- Seals a refrigerated centrifuge chamber against its lid, and closes the gap between bowl and deck.
- Datum: deck's top face, on the spindle axis.
- Bowl rim: 450 mm inside, 452 mm outside, top edge at +4.
- Deck: 1.5 mm sheet with a 458 mm hole.
- Foam below the gap: top at −6.5, out to 469 mm diameter.
- Lid, shut: flat underside at +10.5, from 435 to 476 mm diameter. A ring on the lid dips into the bowl, up to 435 mm across; stay outside it.
- The lid is pressed down by hand and then drawn home by locks. The seal should push back with no more than about 30 N.
- Chamber at 4 °C, moist room air outside; wiped with 70% ethanol.
- It must come off for cleaning and go back from above. 3,000 a year.

A solid rubber ring almost 1.5 m round would need a hard push to compress. Here a thin slanted lip does the sealing. It stands 12 mm above the deck and the lid folds it down by 1.5 mm. It is 0.9 mm thick at its edge, with over 3 mm of free space beneath the edge, so it bends and is not crushed. The force is estimated at 30 N and is to be measured.

EPDM suits cold, moisture and ethanol. The ring is moulded in one piece, with split tool rings for the undercut below the lip.

A slot 0.6 mm wide grips the bowl's 1 mm rim. Outside the rim, a leg 3.8 mm thick is squeezed into the 3 mm gap to the deck, which closes it against spills and air. A barb on the leg reaches 1.2 mm under the deck's edge and keeps the seal from lifting with the lid. Inside, a skirt reaches 34 mm down the bowl's wall.

The part in OpenSCAD (millimetres):

```openscad
// Chamber seal, drawn about the spindle axis with the deck's top face at z = 300. Pushed over the bowl's rim; its leg is squeezed between bowl and deck and catches under the deck. The lid disc folds its slanted lip down, with about 30 N.

$fn = 360;

DECK_Z = 300;
SKIN_T = 1.5;
UNDER_DECK = DECK_Z - SKIN_T;
BOWL_R = 225;
BOWL_T = 1;
BOWL_TOP = 304;
SEAL_R = 236;
SEAL_Z = 309;
SEAL_LIP_R = 227.5;
SEAL_LIP_T = 0.9;
SEAL_SQUEEZE = 1.5;
SEAL_GRIP = 0.4;
DECK_HOLE_R = 229;
LID_Z = 313;
DISC_T = 2.5;

ARC_STEPS = 16;

function unit(v) = v / norm(v);
function xy(c) = [c[0], c[1]];

// The arc that rounds corner p, between its neighbours a and b.
function rounded(a, p, b, radius) =
    let (
        u = unit(a - p),
        v = unit(b - p),
        half = acos(u * v) / 2,
        centre = p + unit(u + v) * radius / sin(half),
        from = p + u * radius / tan(half) - centre,
        to = p + v * radius / tan(half) - centre,
        start = atan2(from[1], from[0]),
        sweep = (atan2(to[1], to[0]) - start + 540) % 360 - 180
    )
    [for (i = [0 : ARC_STEPS])
        let (angle = start + sweep * i / ARC_STEPS)
        centre + radius * [cos(angle), sin(angle)]];

// A face through corners [u, v] or [u, v, radius].
module outline(corners) {
    n = len(corners);
    polygon([for (i = [0 : n - 1])
        let (c = corners[i])
        each len(c) == 3
            ? rounded(xy(corners[(i + n - 1) % n]), xy(c), xy(corners[(i + 1) % n]), c[2])
            : [c]]);
}

// A solid of revolution about z through corners [r, z] or [r, z, radius].
module turned(corners) {
    rotate_extrude() outline(corners);
}

r = BOWL_R;
lip = LID_Z - DISC_T + SEAL_SQUEEZE;
wall = r + BOWL_T - SEAL_GRIP;
hole = DECK_HOLE_R + SEAL_GRIP;
barb = DECK_HOLE_R + 1.2;
leg = [
    [wall, BOWL_TOP],
    [wall, UNDER_DECK - 4],
    [hole - 1, UNDER_DECK - 4],
    [barb, UNDER_DECK - 1],
    [barb, UNDER_DECK],
    [hole, UNDER_DECK],
    [hole, DECK_Z]
];

turned([
    [r - 3, 270],
    [r, 270],
    [r, BOWL_TOP],
    each leg,
    [SEAL_R, DECK_Z],
    [SEAL_R, SEAL_Z - 1, 4],
    [SEAL_LIP_R, SEAL_Z - 1],
    [SEAL_LIP_R, SEAL_Z - 0.2],
    [r + 9.3, lip - SEAL_LIP_T],
    [r + 9, lip],
    [r - 2.5, SEAL_Z, 4],
    [r - 3, 297],
    [r - 5.5, 295],
    [r - 5.5, 274]
]);
```
